Each arm of a spraying drone leaves the plastic body through a hole in its wall. Design the piece that lines that hole, supports the arm and seals it against a water jet.

Measure along the arm, outward positive, from the canopy's outline:

- arm: carbon tube, 40 mm outside, slid in from outside at assembly;
- body: bore of 44 mm, 14 deep from zero; below the arm its outer face is at −3 at the bottom and leans inward with height; above the arm there is only a wall from −10 to −12;
- canopy: an arch of 25.5 mm radius round the arm;
- seal: a standard O-ring, 40 × 1.5.

On the two worst arms, the tube's inner end bears on the body 73 mm inboard of zero. With 147 N of lift at 679 mm outboard, the piece takes about 1.65 kN upward. Wet, with pesticide. 1800 a year.

A round piece with a close bore and a seal groove is lathe work. I turn it from 6061-T6 and anodise it against the spray.

The bore is 40.1 mm, so the tube slides in yet finds support almost at once. A spigot of 43.85 mm leaves 0.15 mm on the diameter for glue in the 44 mm hole. It stops at −13, 1 mm short of the hole's end, so a flange sets the depth. That flange is 48 mm across and meets the lower edge of the body's wall inside the canopy's arch, with 1.5 mm to spare all round.

The load spreads over some 12 mm of bore: 1650 / (40 × 12) = 3.4 MPa, gentle on carbon.

The O-ring's groove is 42.4 mm across and 2 mm wide, near the outer end. It leaves 1.2 mm for a 1.5 mm cord, a squeeze of 20 %. The outer edge of the bore has a 0.4 mm chamfer to lead the tube in.

The part in build123d (millimetres):

```python
"""Arm collar. z runs out along the arm from the canopy's outline."""

from build123d import *

CANOPY_WALL = 2
HUB_GAP = 1
COLLAR_R, COLLAR_L, COLLAR_D, COLLAR_BORE, COLLAR_FACE = 24, 14, 44, 40.1, 1.3  # the arm's bush in the wall
SEAL_GROOVE = 42.4
SEAL_GROOVE_W = 2
SEAL_X = -0.7


def outline(points, inset=0.0, radius=0.0):
    """A polygon, with round corners if a radius is given, moved inward by inset."""
    turning = sum(a[0] * b[1] - a[1] * b[0] for a, b in zip(points, points[1:] + points[:1]))
    with BuildSketch() as shape:
        Polygon(*(points if turning > 0 else points[::-1]), align=None)
        if radius:
            fillet(shape.vertices(), radius)
        if inset:
            offset(amount=-inset, kind=Kind.INTERSECTION)
    return shape.sketch


def turned(points):
    """The half section of a round piece about z, from (radius, z) points."""
    return Plane.XZ * outline(points)


HUB_INSET = CANOPY_WALL + HUB_GAP
COLLAR_END, COLLAR_BACK, COLLAR_SPIGOT = 1 - COLLAR_L, 0.1 - HUB_INSET, COLLAR_D - 0.15  # room for the glue
COLLAR_OUTSIDE = [(COLLAR_SPIGOT / 2 - 0.5, COLLAR_END), (COLLAR_SPIGOT / 2, COLLAR_END + 0.5), (COLLAR_SPIGOT / 2, COLLAR_BACK), (COLLAR_R, COLLAR_BACK), (COLLAR_R, COLLAR_FACE)]

with BuildPart() as collar:
    revolve(turned([(COLLAR_BORE / 2, COLLAR_END), *COLLAR_OUTSIDE, (COLLAR_BORE / 2 + 0.4, COLLAR_FACE), (COLLAR_BORE / 2, COLLAR_FACE - 0.4)]), Axis.Z)
    with Locations((0, 0, SEAL_X)):
        Cylinder(SEAL_GROOVE / 2, SEAL_GROOVE_W, mode=Mode.SUBTRACT)

result = collar.part
```
